- Job: a brick for the side walls of a toy robot's body, stacked four high.
- Datum: underside, at the middle of the length.
- Below: a row of eight studs, 4.86 mm across and 1.7 mm high, at 8 mm pitch.
- Above: a brick or plate with the same row of sockets, resting at 9.6 mm.
- Across it: snap pegs with 4.86 mm shanks, and collars and lips of up to 5.6 mm that need 0.8 mm of depth at each face. Their axes lie 5.6 mm up. The robot's leg uses the places at -16 and +8 mm; other builds use any place between two studs.
- Room: 8.2 mm wide, between the motor's plates and the leg.
- Load: a child pushes pegs and bricks in and out with up to 35 N.
- Indoor use; 80,000 a year.

The brick has to grip studs below, offer studs above and take pegs from either side, all within 8.2 mm. I make it 7.8 mm wide and 63.8 mm long, in moulded ABS, which is stiff but lets a wall spring.

Seven pin holes lie between the eight studs. Each is 4.8 mm, with a counterbore of 5.8 x 0.8 mm at both faces for a peg's collar or lip. Slides on both sides form them.

Solid plastic between the holes would sink as it cools. So a narrow core, 1.4 mm wide at its mouth, rises under each stud and leaves about 0.9 mm of wall beside each hole and a 1.5 mm roof. The studs have 3 mm bores for the same reason. At the two ends, a 1.4 mm core would leave 3.2 mm of plastic solid beyond it, as thick as the plastic between two holes would be without a core, and the end faces would sink. So the two end cores are widened outward to 3 mm, which leaves a 1.6 mm end wall.

Underneath, a 4.8 mm channel with small round posts between the stud places grips the row below. The tall outer walls have only 0.6 degrees of draft, so that stacked bricks stay nearly flush.

The model, in CadQuery:

```python
"""Beam. A brick of 1 x 8 along Y, with pin holes across it."""

import cadquery as cq

PITCH = 8
GAP = 0.2  # each piece is this much under the grid
BORE = 4.8  # pin hole and stud socket of the 8 mm brick system
GRIP = 0.06  # studs, pegs and shafts are this much over their seats, along lines where a wall can give
DRAFT = 1
DEEP_DRAFT = 0.6  # tall walls that stand next to other bricks
STUD_D, STUD_H, STUD_BORE = BORE + GRIP, 1.7, 3
BRICK_H = 9.6
WALL = 1.5
SOCKET_H = 2
BEAM_HOLES, BEAM_HOLE_Z, BEAM_CORE = 7, 5.6, 1.4
END_CORE = 3  # widened outward, so that the ends don't sink; it stays inside the channel's rounded corners
ROD_T = PITCH - GAP
SEAT_D, SEAT_H = 5.8, 0.8  # counterbore for a peg's collar or lip
EDGE = 0.2


def oblong(width, length, radius=0.3):
    return cq.Sketch().rect(width, length).vertices().fillet(radius)


def discs(d, places, z):
    return cq.Workplane("XY", origin=(0, 0, z)).pushPoints(places).circle(d / 2)


def grid(across, along):
    """Places on the brick grid, about the origin."""
    return [((i - (across - 1) / 2) * PITCH, (j - (along - 1) / 2) * PITCH) for i in range(across) for j in range(along)]


def pin_hole():
    """The room of a pin hole along Z, with a counterbore and a lead-in at each end."""
    floor = ROD_T / 2 - SEAT_H
    mouth = [(BORE / 2, floor - EDGE), (BORE / 2 + EDGE, floor), (SEAT_D / 2 - 0.05, floor), (SEAT_D / 2, ROD_T / 2), (0, ROD_T / 2)]
    return (
        cq.Workplane("XZ")
        .polyline(mouth + [(r, -z) for r, z in mouth[::-1]])
        .close()
        .revolve(360, (0, 0), (0, 1))
    )


length, studs, holes = (BEAM_HOLES + 1) * PITCH - GAP, grid(1, BEAM_HOLES + 1), grid(1, BEAM_HOLES)
cores = (
    cq.Workplane("XY", origin=(0, 0, SOCKET_H))
    .pushPoints(studs[1:-1])
    .rect(BORE - GAP, BEAM_CORE)
    .pushPoints([(0, side * (studs[-1][1] + (END_CORE - BEAM_CORE) / 2)) for side in (-1, 1)])
    .rect(BORE - GAP, END_CORE)
    .extrude(BRICK_H - SOCKET_H - WALL, taper=DRAFT)
)
part = (
    cq.Workplane("XY")
    .placeSketch(oblong(ROD_T, length))
    .extrude(BRICK_H, taper=DEEP_DRAFT)
    .cut(cq.Workplane("XY").placeSketch(oblong(BORE, length - 2 * WALL)).extrude(SOCKET_H))
    .union(discs(PITCH - BORE, holes, 0).extrude(SOCKET_H))
    .cut(cores)
    .union(discs(STUD_D, studs, BRICK_H).extrude(STUD_H))
    .edges(">Z")
    .chamfer(EDGE)
    .cut(discs(STUD_BORE, studs, BRICK_H).extrude(STUD_H))
)
cross_hole = pin_hole().rotate((0, 0, 0), (0, 1, 0), 90)
for x, y in holes:
    part = part.cut(cross_hole.translate((x, y, BEAM_HOLE_Z)))

result = part
```
